- Job: reinforce the 3 mm steel side wall of a tracked robot's hull where the track drive is bolted through it.
- Datum: sprocket shaft axis. The flat wall runs 70 mm rearward, 60 down and 112 up from it, and well forward.
- Inside the wall sits a gearbox with a 70 mm pilot, 6 long. Outside, on this part, sits a bearing housing with a 70 mm spigot, 1.5 long. Both enter the same hole and must not touch.
- Four M8 screws on an 85 mm circle, at 45° to the horizontal, clamp housing, this part, wall and gearbox.
- Load: 1,900 N forwards at the sprocket, 112 mm outboard of this part's outer face.
- Mud and rain. Ten a year.

The sprocket's pull makes a moment of 1,900 × 0.112 = 213 N m on the wall. The screws are only 60 mm apart along the hull, too small a patch for 3 mm sheet. A plate 146 long and 158 high, welded on, carries that moment out to its edges.

Thickness follows from the two pilots: they need 6 + 1.5 = 7.5 mm of hole. Wall and plate give 3 + 5 = 8, so 0.5 stays between them.

S235 welds to the hull without trouble. The outline and the 70.5 bore are laser-cut. The 9 mm screw holes leave only 2.75 mm of steel beside the bore, so they are drilled. The plate reaches 80 forward, 66 rearward, 58 down and 100 up, which keeps it on the flat of the wall. Its corners are rounded to 10.

CAD program (CadQuery, mm):

```python
"""Drive doubler."""

import math
import cadquery as cq

REDUCER_PILOT_D = 70
REDUCER_PCD = 85
DRIVE_HOLE_D = REDUCER_PILOT_D + 0.5
DOUBLER_XS, DOUBLER_ZS, DOUBLER_T = (-80, 66), (-58, 100), 5  # about the shaft; it spreads the track's pull into the hull's side
CLEAR = {3: 3.4, 4: 4.5, 5: 5.5, 6: 6.6, 8: 9, 10: 11}


def polar(r, angle):
    return r * math.cos(math.radians(angle)), r * math.sin(math.radians(angle))


def reducer_bolts():
    return [polar(REDUCER_PCD / 2, a) for a in (45, 135, 225, 315)]


def make_drive_doubler():
    (x0, x1), (y0, y1) = DOUBLER_XS, DOUBLER_ZS
    return (
        cq.Workplane("XY")
        .box(x1 - x0, y1 - y0, DOUBLER_T, centered=False)
        .translate((x0, y0, 0))
        .edges("|Z")
        .fillet(10)
        .faces(">Z")
        .workplane(origin=(0, 0, DOUBLER_T))
        .hole(DRIVE_HOLE_D)
        .pushPoints(reducer_bolts())
        .hole(CLEAR[8])
    )


result = make_drive_doubler()
```
